- Four of these join two plates in a prosthetic leg's drive, and carry the screw's thrust past the motor that sits between the plates.
- Datum: the lower plate's upper face. The upper plate's underside is 89 mm above it.
- Both plates have round seats, 9.1 across and 1 deep, at ±21 and ±17 from the motor's axis. The motor is 40 across.
- M5 screws come through both plates and reach 9 to 9.5 past the seats' floors.
- Load: 4 kN in all, push or pull, so 1 kN on each.
- The plates must stay parallel.
- A technician has to hold each one while its screws are turned, and there is little room for a spanner.
- Eight a year.

Length matters most, since four equal lengths keep the plates parallel. Each post is 91 long: 89 between the plates and 1 in each seat. Both ends are faced.

Strength is easy. At 9 mm across, a 6061-T6 bar has I = 322 mm⁴, for which Euler's formula gives about 26 kN. But so stocky a bar yields before it buckles: at about 10 kN, where the cross hole leaves 37 mm² at 275 MPa, against 1 kN. Steel would add mass for nothing. At this diameter the post also passes the motor with 2.5 to spare.

Each end is tapped M5 with 12 of thread, more than the screws reach, so they clamp before they bottom. Edges are chamfered 0.5 to enter the seats.

A 3 mm cross hole at mid-length takes a tommy bar, which holds the post while a screw is turned. It leaves about 37 mm², so 27 MPa at 1 kN.

Bright bar comes near the size wanted, so the lathe work is mostly facing and tapping.

CAD program (FreeCAD, mm):

```python
"""Post, upright. The origin is the middle of its lower end, 1 mm below the brief's datum.
TOP_Z and MOTOR_Z are the upper faces of the two plates, measured from the pivot at the drive's top."""

from math import radians, tan
import FreeCAD as App
import Part
from FreeCAD import Vector

LEAD_IN = 0.5
SEAT_DEPTH = 1
DRILL_POINT = 140
PITCH = {2.5: 0.45, 3: 0.5, 4: 0.7, 5: 0.8, 6: 1, 8: 1.25}
TAP_DRILL = {2.5: 2.05, 3: 2.5, 4: 3.3, 5: 4.2, 6: 5, 8: 6.8}
TOP_Z = -34
TOP_T = 8
MOTOR_Z = -131
POST_D = 9
POST_THREAD = 12
TOMMY_D = 3
POST_L = TOP_Z - TOP_T - MOTOR_Z + 2 * SEAT_DEPTH
UP = Vector(0, 0, 1)
DOWN = Vector(0, 0, -1)
FORWARD = Vector(1, 0, 0)


def bore(shape, point, way, d, depth):
    """Cuts a hole from a point on a face; way points out of the metal."""
    return shape.cut(Part.makeCylinder(d / 2, depth, point, way * -1))


def drilled(shape, point, way, d, depth):
    shape = bore(shape, point, way, d, depth)
    tip = Part.makeCone(d / 2, 0, d / 2 / tan(radians(DRILL_POINT / 2)), point - way * depth, way * -1)
    return shape.cut(tip)


def drill_depth(size, thread):
    return thread + 3 * PITCH[size]


def tapped(shape, point, way, size, thread):
    shape = drilled(shape, point, way, TAP_DRILL[size], drill_depth(size, thread))
    return bore(shape, point, way, size, thread)


post = Part.makeCylinder(POST_D / 2, POST_L)
post = post.makeChamfer(LEAD_IN, [e for e in post.Edges if isinstance(e.Curve, Part.Circle)])
post = tapped(post, Vector(0, 0, 0), DOWN, 5, POST_THREAD)
post = tapped(post, Vector(0, 0, POST_L), UP, 5, POST_THREAD)
post = bore(post, Vector(POST_D / 2 + 1, 0, POST_L / 2), FORWARD, TOMMY_D, POST_D + 2)  # for a tommy bar

result = post.removeSplitter()
Part.show(result)
```
